Specify the electromagnet that pulls down a safe's blocking plunger. The datum is the plunger's upright axis, at the level of its head's top when released.

The plunger has an 8 mm soft-iron stem, whose inner end may be shaped to suit, and weighs 15 g with its 1.5 mm head. A return spring 10 mm long sits under the head. The stroke is 5 mm. Spring and friction, less the plunger's weight, take 0.65 N.

The supply is four AA cells: 6 V fresh, 3.7 V under load when weak, for about 5 s at a time. The unit mounts on the back of a steel door, 26.5 mm in front of the axis, on two M4 threads 18 mm either side of the axis and 23.5 mm below the datum. A cover leaves 39 mm behind the door. A sliding plate passes over the unit 4.3 mm below the datum. 20,000 a year, indoors.

At this volume a catalogue type with a changed pole is better bought than made. The steel frame is 23 x 30 x 20 mm with an 18 mm coil between its 3 mm end plates. Its top lies 11.5 mm below the datum, which leaves the spring its 10 mm and the sliding plate a free path.

The pull must be there with the gap fully open and the cells weak. A flat pole would face a 5 mm gap. The 8.2 mm bore ends in a 45 degree cone instead, so the faces are only 5 x sin 22.5° = 1.9 mm apart. An 8 ohm coil draws 0.75 A at 6 V, or 4.5 W, which is acceptable for 5 s. The pull on weak cells has to be measured on first samples.

Two bent feet of 1.5 mm steel, with 4.5 mm holes 36 mm apart, bring the axis to its distance from the door. The back of the frame stays 2.5 mm clear of the cover.

The part in FreeCAD (millimetres):

```python
"""Solenoid. Frame, coil and feet; the plunger's axis is y, which points up.

The origin is level with the frame's top, 11.5 mm below the brief's datum, and on the door's front face, 30.5 mm in front of the axis.
"""

from math import radians, sqrt, tan
import FreeCAD as App
import Part
from FreeCAD import Vector

DOOR_T = 4
SLIDE_T = 2
SLIDE_Z = -29.5
SOLENOID_AT, SOLENOID_FEET = (-53, -8), 36  # middle of the frame's top, from the middle of the door
PLUNGER_Z = SLIDE_Z - SLIDE_T / 2  # in the slide's plane, so that a forced tab can't ride round the plunger's head
PULL = 5
POLE_L = 13
POLE_ANGLE = 45
FOOT_SCREWS = [(SOLENOID_AT[0] + s * SOLENOID_FEET / 2, SOLENOID_AT[1] - 12) for s in (-1, 1)]


def folded(inside, bottom, end, top, length, thick):
    """An angle strip along y, from y = 0 down; its bend has an inside radius of one thickness."""
    bend_x, bend_z = inside + 2 * thick, top - 2 * thick

    def bend(radius):
        middle = radius / sqrt(2)
        return Part.Arc(
            Vector(bend_x - radius, 0, bend_z),
            Vector(bend_x - middle, 0, bend_z + middle),
            Vector(bend_x, 0, bend_z + radius),
        ).toShape()

    start = Part.makePolygon([
        Vector(bend_x - 2 * thick, 0, bend_z),
        Vector(inside, 0, bottom),
        Vector(inside + thick, 0, bottom),
        Vector(bend_x - thick, 0, bend_z),
    ])
    flange = Part.makePolygon([
        Vector(bend_x, 0, bend_z + thick),
        Vector(end, 0, top - thick),
        Vector(end, 0, top),
        Vector(bend_x, 0, bend_z + 2 * thick),
    ])
    outline = Part.Wire(start.Edges + [bend(thick)] + flange.Edges + [bend(2 * thick)])
    return Part.Face(outline).extrude(Vector(0, -length, 0))


def pole(radius, drop=0):
    """A point (radius, y) of the plunger's cone, or of the stop's, which lies lower by drop."""
    return radius, -POLE_L - drop - (4 - radius) / tan(radians(POLE_ANGLE / 2))


frame = Part.makeBox(22, 30, 20, Vector(-11, -30, PLUNGER_Z - 10)).cut(
    Part.makeBox(24, 24, 24, Vector(-12, -27, PLUNGER_Z - 12))
)
coil = Part.makeCylinder(9, 24, Vector(0, -3, PLUNGER_Z), Vector(0, -1, 0))
foot = folded(10, PLUNGER_Z - 10, SOLENOID_FEET / 2 + 5, -DOOR_T, 30, 1.5)

screws = [
    Part.makeCylinder(4.5 / 2, 10, Vector(x - SOLENOID_AT[0], y - SOLENOID_AT[1], -10))
    for x, y in FOOT_SCREWS
]
profile = [(0, 0), (4.1, 0), pole(4.1, PULL), pole(1.6, PULL), (1.6, -30), (0, -30), (0, 0)]
bore = Part.Face(Part.makePolygon([Vector(x, y, PLUNGER_Z) for x, y in profile])).revolve(
    Vector(0, 0, PLUNGER_Z), Vector(0, 1, 0), 360
)

result = frame.multiFuse([coil, foot, foot.mirror(Vector(0, 0, 0), Vector(1, 0, 0))])
for tool in screws + [bore]:
    result = result.cut(tool)
result = result.removeSplitter()
Part.show(result)
```
